Job: the roof of a quadcopter's body, on which the pilot straps battery and payload, 75 N together. They rest on a glued rubber pad 79 mm long, centred on the datum, which is the craft's middle (y to the rear, mm).

It is held by M3 screws from above into threaded supports at (±14.4, -87), (±12.7, -53.5), (±12.7, 53.5) and (±12.7, 114). The front four also hold a 3 mm thick camera foot on top of the plate. The battery must be able to slide over the rear four. A soft tail moulding rises behind y = 118.6. Straps go round the plate between the supports at y = ±53.5. The maker's graphic pattern should show on the upper face without letting dust in; the pad has matching openings, through which the pattern's middle part shows. Used outdoors; 10,000 a year.

I treat the plate as a beam on the supports at y = ±53.5. With 75 N spread over 79 mm the middle moment is about 1.27 N m.

In 2.5 mm 6061-T6 the plate is 28.6 mm wide there. The pattern is sunk 1.2 mm, not cut through, so dust stays out. Counting only the 15 mm that keeps full thickness, the section modulus is 15.6 mm³ and the stress about 81 MPa, a third of yield.

The edge widens to 34.8 mm around the supports at y = ±53.5, so there is metal round their screws and a strap between them cannot walk past. The rear four holes are countersunk for flush heads under the battery; the front four are plain 3.2 mm, since the camera foot covers them. The plate ends at y = 118.4, just ahead of the tail. Outline, pattern and holes are all milled from flat stock.

The part in FreeCAD (millimetres):

```python
"""Top plate."""

import math
import FreeCAD as App
import Part
from FreeCAD import Vector

SIDES = (1, -1)
CORNERS = [(1, -1), (-1, -1), (-1, 1), (1, 1)]  # front left, front right, rear right, rear left
SUNK = {3: (6.72, 1.86, 2)}  # ISO 10642
M3_CLEAR = 3.2
TOP_T = 2.5
SIDE = 17.4
SPINE = 14.3
POST_X, POST_Y, TAIL_Y = 12.7, 53.5, 114
TOP_END = 118.4
TOP_EDGE = [(0, -86.5, 0), (8, -86.5, 2), (11.4, -92.5, 2), (SIDE, -92.5, 2.5), (SIDE, -82, 3), (SPINE, -78, 3), (SPINE, -61, 3), (SIDE, -57, 3), (SIDE, -50, 3), (SPINE, -46, 3),
            (SPINE, 46, 3), (SIDE, 50, 3), (SIDE, 57, 3), (SPINE, 61, 3), (SPINE, 106.5, 3), (SIDE, 110.5, 3), (SIDE, TOP_END, 1.5), (0, TOP_END, 0)]
WINDOW_R, RECESS = 0.8, 1.2  # the top plate's pattern is sunk, not cut through
PAD_CHEVRONS = [[(0, -24.5), (6, -30.5), (9.5, -27), (0, -17.5)], [(0, 19.5), (9, 28.5), (5.5, 32), (0, 26.5)]]
PAD_SLOT = [(3, -12), (9.8, -19), (9.8, 21), (3, 13.5)]
REAR_CHEVRONS = [[(0, 61), (9.5, 55.5), (9.5, 58), (0, 70)], [(0, 90.5), (10, 104), (4, 103.5), (0, 100.5)]]
REAR_SLOT = [(3.5, 75), (9.5, 64), (7.8, 80), (9.5, 96), (3.5, 85)]
CAMERA_Y = -93.5
CHEEK_T = 6
CHEEK_X = SIDE - CHEEK_T / 2
CHEEK_HEAD = 6.5


def rounded(corners, radius=0):
    """A polygon; each corner takes its own radius (its third number) or the common one."""
    points, bends = [Vector(c[0], c[1], 0) for c in corners], []
    for before, at, after, corner in zip(points[-1:] + points, points, points[1:] + points[:1], corners):
        into, out = (at - before).normalize(), (after - at).normalize()
        r = corner[2] if len(corner) > 2 else radius
        half_turn = into.getAngle(out) / 2
        back = r * math.tan(half_turn)
        middle = at + (out - into).normalize() * (r / math.cos(half_turn) - r)
        bends.append((at - into * back, middle, at + out * back))
    edges = []
    for (start, middle, end), following in zip(bends, bends[1:] + bends[:1]):
        if (end - start).Length > 1e-6:
            edges.append(Part.Arc(start, middle, end).toShape())
        edges.append(Part.LineSegment(end, following[0]).toShape())
    return Part.Face(Part.Wire(edges))


def both_sides(half):
    """The corners of a symmetric outline, from those of its left half."""
    whole = half + [(-x, *rest) for x, *rest in half[-2:0:-1]]
    return [c for k, c in enumerate(whole) if c[0] or c[1] != whole[k - 1][1]]


def flipped(corners):
    return [(-x, *rest) for x, *rest in reversed(corners)]


def four(x, y):
    return [(a * x, b * y) for a, b in CORNERS]


def pad_windows():
    return [rounded(w, WINDOW_R) for w in (*map(both_sides, PAD_CHEVRONS), PAD_SLOT, flipped(PAD_SLOT))]


POSTS = four(POST_X, POST_Y)
TAIL_POSTS = [(s * POST_X, TAIL_Y) for s in SIDES]
FRONT_POSTS, REAR_POSTS = POSTS[:2], POSTS[2:]
HEADS = [(s * CHEEK_X, CAMERA_Y + CHEEK_HEAD) for s in SIDES]

plate = rounded(both_sides(TOP_EDGE)).extrude(Vector(0, 0, TOP_T))
for window in pad_windows() + [rounded(w, WINDOW_R) for w in (*map(both_sides, REAR_CHEVRONS), REAR_SLOT, flipped(REAR_SLOT))]:
    plate = plate.cut(window.translated(Vector(0, 0, TOP_T - RECESS)).extrude(Vector(0, 0, RECESS)))
for x, y in HEADS + FRONT_POSTS + REAR_POSTS + TAIL_POSTS:
    plate = plate.cut(Part.makeCylinder(M3_CLEAR / 2, TOP_T + 2, Vector(x, y, -1)))
sink_r = SUNK[3][0] / 2
for x, y in REAR_POSTS + TAIL_POSTS:  # flush under the battery
    plate = plate.cut(Part.makeCone(0, sink_r, sink_r, Vector(x, y, TOP_T - sink_r)))

result = plate
Part.show(result)
```
